An arm turns a servo's rotation into the push and pull of a helicopter's control rod.

- Datum: the shaft's axis, z = 0 on top of the servo's tower, which is 11.4 mm across and stands still.
- The steel shaft ends at z = 2.4. It has 25 teeth, 4.9 mm across and 4.4 at the roots, and an M2 thread in its end. With the arm in its place, one tooth points 90° clockwise from it, seen from above.
- The M2 screw has a button head 3.8 mm across and 1.1 high.
- M2 ball studs go in from above at 13.3 and 16.3 mm from the axis, on one line.
- Torque 0.235 N·m, so 14.4 N at the outer stud, both ways, with constant vibration.
- No play on the shaft is allowed; owners take the arm off by hand after removing the screw.
- Everything, screw included, stays below z = 5.
- 60,000 a year.

The fine spline socket would be slow to cut but costs nothing extra in a mould. Glass-filled nylon is strong and stiff enough: 14.4 N acts 12.8 mm from the hub's edge, on a section about 6.5 × 2 mm, which gives some 13 MPa, where the moist material breaks at about 100. With its modulus of some 6000 MPa the arm bends by about 0.05 mm.

The hub is 7.1 mm across and the arm tapers to a round end of 2.2 mm radius, following the bending load. The hub's underside runs 0.3 mm above the tower and the arm's 1.3 mm.

The socket is 0.015 mm tight all round, so it has no play yet pushes on by hand, helped by a conical lead-in. A 0.9 mm floor over the shaft's end, with a 2.2 mm hole, lets the screw clamp the arm down. A low rim stands round its head. The link holes are 1.6 mm, core size for M2, so the studs cut their own thread.

CAD program (CadQuery, mm):

```python
"""Horn. Arm along +x from the shaft's axis. The top of the tower, z = 0 in the brief, is at z = 25.5 here."""

import math
import cadquery as cq

DRAFT = 0.5
STEP_DRAFT = 3.0
END_PLAY = 0.05
EDGE_BREAK = 0.1
SPLINE_TEETH, SPLINE_D, SPLINE_ROOT_D, SPLINE_LAND, SHAFT_TOP = 25, 4.9, 4.4, 0.1, 27.9  # micro servo spline 25T
HORN_ANGLE = -96
OUTPUT_ANGLE = HORN_ANGLE - 90  # direction of one tooth of the shaft; only its difference from the arm's counts here
HORN_Z, ARM_Z, ARM_THICK, HORN_HUB_D, ARM_TIP_R, ARM_EDGE_R = 25.8, 26.8, 2.0, 7.1, 2.2, 0.35
ARM_TOP, HORN_PARTING = ARM_Z + ARM_THICK, ARM_Z + 0.5
LINK_HOLES, LINK_HOLE_D = (13.3, 16.3), 1.6
RIM_D, RIM_BORE, RIM_HEIGHT, RIM_EDGE_R = 6.9, 4.8, 0.6, 0.4
HORN_SCREW_HOLE, SPLINE_GRIP, SOCKET_LEAD_IN = 2.2, 0.015, 0.4  # the socket is tight on the spline


def polar(radius, angle):
    return radius * math.cos(angle), radius * math.sin(angle)


def spline_outline(play=0.0):
    """The serration of the output shaft, one tooth on +x."""
    step, tip_r, root_r = 2 * math.pi / SPLINE_TEETH, SPLINE_D / 2 + play, SPLINE_ROOT_D / 2 + play
    land = SPLINE_LAND / SPLINE_D
    tooth = [(tip_r, -land), (tip_r, land), (root_r, step / 2 - land), (root_r, step / 2 + land)]
    return [polar(r, k * step + angle) for k in range(SPLINE_TEETH) for r, angle in tooth]


def arm_outline(plane):
    reach, hub_r = LINK_HOLES[-1], HORN_HUB_D / 2
    flank = math.acos((hub_r - ARM_TIP_R) / reach)
    (x0, y0), (x1, y1) = polar(hub_r, flank), polar(ARM_TIP_R, flank)
    return (
        cq.Workplane(plane)
        .moveTo(x0, y0)
        .threePointArc((-hub_r, 0), (x0, -y0))
        .lineTo(reach + x1, -y1)
        .threePointArc((reach + ARM_TIP_R, 0), (reach + x1, y1))
        .close()
    )


# Arm and hub, drafted both ways from the parting, with rounded edges
parting_up = cq.Plane(origin=(0, 0, HORN_PARTING), xDir=(1, 0, 0), normal=(0, 0, 1))
parting_down = cq.Plane(origin=(0, 0, HORN_PARTING), xDir=(1, 0, 0), normal=(0, 0, -1))
arm_upper = (
    arm_outline(parting_up)
    .extrude(ARM_TOP - HORN_PARTING, taper=DRAFT)
    .faces(">Z").edges().fillet(ARM_EDGE_R)
)
arm_lower = (
    arm_outline(parting_down)
    .extrude(HORN_PARTING - ARM_Z, taper=DRAFT)
    .faces("<Z").edges().fillet(ARM_EDGE_R)
)
hub = (
    cq.Workplane(parting_down)
    .circle(HORN_HUB_D / 2 - END_PLAY)
    .extrude(HORN_PARTING - HORN_Z, taper=DRAFT)
    .faces("<Z").edges().fillet(ARM_EDGE_R)
)

# Flat-topped rim about the screw head
foot, flare = ARM_TOP - ARM_EDGE_R, (RIM_HEIGHT + ARM_EDGE_R) * math.tan(math.radians(STEP_DRAFT))
rim_profile = (
    cq.Sketch()
    .polygon([
        (RIM_BORE / 2, foot),
        (RIM_D / 2, foot),
        (RIM_D / 2 - flare, ARM_TOP + RIM_HEIGHT),
        (RIM_BORE / 2 + flare, ARM_TOP + RIM_HEIGHT),
        (RIM_BORE / 2, foot),
    ])
    .vertices(">Y")
    .fillet(RIM_EDGE_R)
)
rim = cq.Workplane("XZ").placeSketch(rim_profile).revolve(360, (0, 0, 0), (0, 1, 0))

link_holes = (
    cq.Workplane("XY", origin=(0, 0, ARM_Z))
    .pushPoints([(x, 0) for x in LINK_HOLES])
    .circle(LINK_HOLE_D / 2)
    .extrude(ARM_THICK)
)

# Spline socket with its lead-in, and the screw hole
socket = (
    cq.Workplane("XY", origin=(0, 0, HORN_Z))
    .polyline(spline_outline(-SPLINE_GRIP))
    .close()
    .extrude(SHAFT_TOP - HORN_Z)
    .rotate((0, 0, 0), (0, 0, 1), OUTPUT_ANGLE - HORN_ANGLE)
)
lead_in = cq.Solid.makeCone(
    SPLINE_D / 2 + EDGE_BREAK,
    SPLINE_D / 2 + EDGE_BREAK - SOCKET_LEAD_IN,
    SOCKET_LEAD_IN,
    pnt=cq.Vector(0, 0, HORN_Z),
)
screw_hole = (
    cq.Workplane("XY", origin=(0, 0, HORN_Z))
    .circle(HORN_SCREW_HOLE / 2)
    .extrude(ARM_TOP - HORN_Z)
)

result = (
    arm_upper.union(arm_lower)
    .union(hub)
    .union(rim)
    .cut(link_holes)
    .cut(socket)
    .cut(lead_in)
    .cut(screw_hole)
)
```
